Overflow from a robot's sprayer drops from a spout into a vertical drain pipe. The sprayer is lifted off for service, so spout and pipe can't be joined; this part catches the liquid between them.

Heights are from the top of the rubber grommet that holds the pipe:
- Pipe: PVC, 20 mm outside, 17 mm bore, ending at +10 mm.
- Spout: 12 mm outside, 9 mm bore, tip at +19 mm, nominally on the pipe's axis. It may land up to 8 mm off.
- A deck's top face is at +25 mm, with an opening 40 mm wide round the axis. Nothing may drip under the deck.
- The liquid is water-based disinfectant.
- The part stays on the pipe for good.

Make 200 a year.

The mouth follows from the spout: 12 mm plus 8 mm of stray each way asks for 28 mm, and I make it 30. With a 2 mm wall the outside is 34 mm, which leaves 3 mm all round in the deck's opening. The rim is 27 mm up, 2 mm above the deck, so the spout's tip hangs 8 mm inside the bowl.

Below a straight rim the bowl narrows in a cone to 17 mm, the pipe's own bore. Liquid meets no ledge there, and the throat is far wider than the spout's 9 mm.

A socket 10 mm deep and 20.2 mm wide, with a small lead-in, takes the pipe's end. PVC on PVC can be glued, and it stands the disinfectant. The piece is turned from bar: outside and socket first, then the bowl from the other end.

CAD program (CadQuery, mm):

```python
"""Funnel."""

import cadquery as cq

DOWNPIPE_D = 20
DOWNPIPE_WALL = 1.5
FUNNEL_D = 34
FUNNEL_MOUTH = 30
FUNNEL_H = 27
FUNNEL_SOCKET = 10


def spun(*outline):
    """A round piece from half its section, as (radius, z)."""
    return cq.Workplane("XZ").polyline(outline).close().revolve(360, (0, 0), (0, 1))


FUNNEL_NECK, FUNNEL_SEAT, FUNNEL_THROAT = DOWNPIPE_D / 2 + 3, DOWNPIPE_D / 2 + 0.1, DOWNPIPE_D / 2 - DOWNPIPE_WALL
FUNNEL_OUTLINE = [(FUNNEL_NECK, 0), (FUNNEL_NECK, FUNNEL_SOCKET + 2), (FUNNEL_D / 2, FUNNEL_H - 8), (FUNNEL_D / 2, FUNNEL_H)]
FUNNEL_BOWL = [(FUNNEL_MOUTH / 2, FUNNEL_H), (FUNNEL_MOUTH / 2, FUNNEL_H - 7), (FUNNEL_THROAT, FUNNEL_SOCKET + 2)]
FUNNEL_INSIDE = [(FUNNEL_SEAT + 0.6, 0), (FUNNEL_SEAT, 1), (FUNNEL_SEAT, FUNNEL_SOCKET), (FUNNEL_THROAT, FUNNEL_SOCKET)]

result = spun(*FUNNEL_OUTLINE, *FUNNEL_BOWL, *FUNNEL_INSIDE[::-1])
```
